Needed: 2,000 a year of a piece that fixes a small robot's ankle servo to its sole, as low as possible.

- Datum: the sole's top face, under the ankle roll axis; x outward, y along the axis, z up.
- Servo: axis at z 12.5; case from x -10 (rounded about the axis) to 30, underside at z 2.5, end faces at y ±20.25. M2 threads in both end faces at x 13, 21 and 28, z 4.5.
- Discs of 9.5 mm radius turn on the axis outside the end faces, with a bracket from y ±25.25 outward.
- Sole: flat, with M2 screws from below at x -11 and 33.5, y ±14.5. Its upturned edges stand at x -23 and 46.5.
- Worst load: 17.5 N at the sole's rear edge, 73 mm behind the servo's middle.

Only 2.5 mm is free under the case, so the holder is a flat plate of 1.5 mm 5052-H32, laser-cut, bent and drilled, that leaves a 1 mm gap.

- Two tabs, 7.5 mm high, fold up beside the end faces with 0.2 mm of play and take three screws each in the servo's lower row. They start at x 10.5, outside the turning discs.
- The four sole screws end in lock nuts 2.2 mm high, which would not fit under the case. They sit beyond its flat end and under its rounded nose.
- A lip, 7.5 mm high overall, stiffens each end of the plate. The part is 56 mm long over the lips and stays clear of the sole's edges.
- The lips are as high as the tabs so that a press brake can bend them: an 8 mm die, usual for this sheet, needs a flange about 6 mm high overall, and a lip of 4.5 mm, with only 1.5 mm straight above the bend, would fall 1.5 mm short. They stand at least 5.5 mm from the case, so there is room.
- The holes lie too near the bends to be laser-cut in the flat: those in the tabs start 0.3 mm from the bend, those for the sole screws 1.3 and 1.8 mm from the lips' bends, and bending would pull them out of round. All ten are therefore drilled to 2.4 mm after bending, in a jig, which adds an operation.
- The rear-edge load makes 17.5 x 73 = 1,280 N mm. Over screw rows 29 mm apart, that is about 22 N a screw.

The part in CadQuery (millimetres):

```python
"""Foot holder. Lies on the sole at z = 0; its two tabs take the lower row of the ankle roll servo's holes, and a lip of the same height stiffens each end."""

import cadquery as cq

T = 1.5
M2_CLEAR = 2.4  # all holes are drilled after bending, which would pull them out of round
ANKLE = 14
CASE_H = 40.5
FACE = CASE_H / 2
NEAR = 13
MID = 21
FAR = 28
ROW = 8
CASE_PLAY = 0.2  # between a servo's case and each wall of its channel, for the scatter of two bends
CHANNEL = FACE + CASE_PLAY
HOLDER_IN, HOLDER_OUT, HOLDER_TAB, HOLDER_TAB_H, HOLDER_LIP = -14, 36, (10.5, 30.5), 4.5, 4.5  # tabs and lips: straight height above the bend
FOOT_BOLTS = [(x, y) for x in (-11, 33.5) for y in (-14.5, 14.5)]


def fold(plane, start, end, height, width):
    """A strip that is flat from start to end, with a flange folded up at each end.
    plane: the section's workplane, in the middle of the width; height: the flanges' straight height above the bend."""
    bend = 2 * T  # outer radius
    top = bend + height
    return (
        plane.moveTo(start, 0)
        .lineTo(end, 0)
        .tangentArcPoint((end + bend, bend), relative=False)
        .lineTo(end + bend, top)
        .lineTo(end + T, top)
        .lineTo(end + T, bend)
        .tangentArcPoint((end, T), relative=False)
        .lineTo(start, T)
        .tangentArcPoint((start - T, bend), relative=False)
        .lineTo(start - T, top)
        .lineTo(start - bend, top)
        .lineTo(start - bend, bend)
        .tangentArcPoint((start, 0), relative=False)
        .close()
        .extrude(width / 2, both=True)
    )


flat, tab_x, tab_l = CHANNEL - T, sum(HOLDER_TAB) / 2, HOLDER_TAB[1] - HOLDER_TAB[0]

lips = fold(cq.Workplane("XZ"), HOLDER_IN, HOLDER_OUT, HOLDER_LIP, 2 * (flat - 1))
lips = lips.edges("|X and >Z").fillet(1)

tabs = fold(cq.Workplane("YZ", origin=(tab_x, 0, 0)), -flat, flat, HOLDER_TAB_H, tab_l)
tabs = tabs.edges("|Y and >Z").fillet(1)

foot_holes = cq.Workplane("XY").pushPoints(FOOT_BOLTS).circle(M2_CLEAR / 2).extrude(2 * T, both=True)
servo_holes = (
    cq.Workplane("XZ")
    .pushPoints([(x, ANKLE - ROW - T) for x in (NEAR, MID, FAR)])
    .circle(M2_CLEAR / 2)
    .extrude(CHANNEL + 2 * T, both=True)
)

# the servo holes' height is measured from the sole
servo_holes = servo_holes.translate((0, 0, 2 * T - (ANKLE - ROW - T) + (ANKLE - ROW - 3 * T)))

result = lips.union(tabs).cut(foot_holes).cut(servo_holes)
```
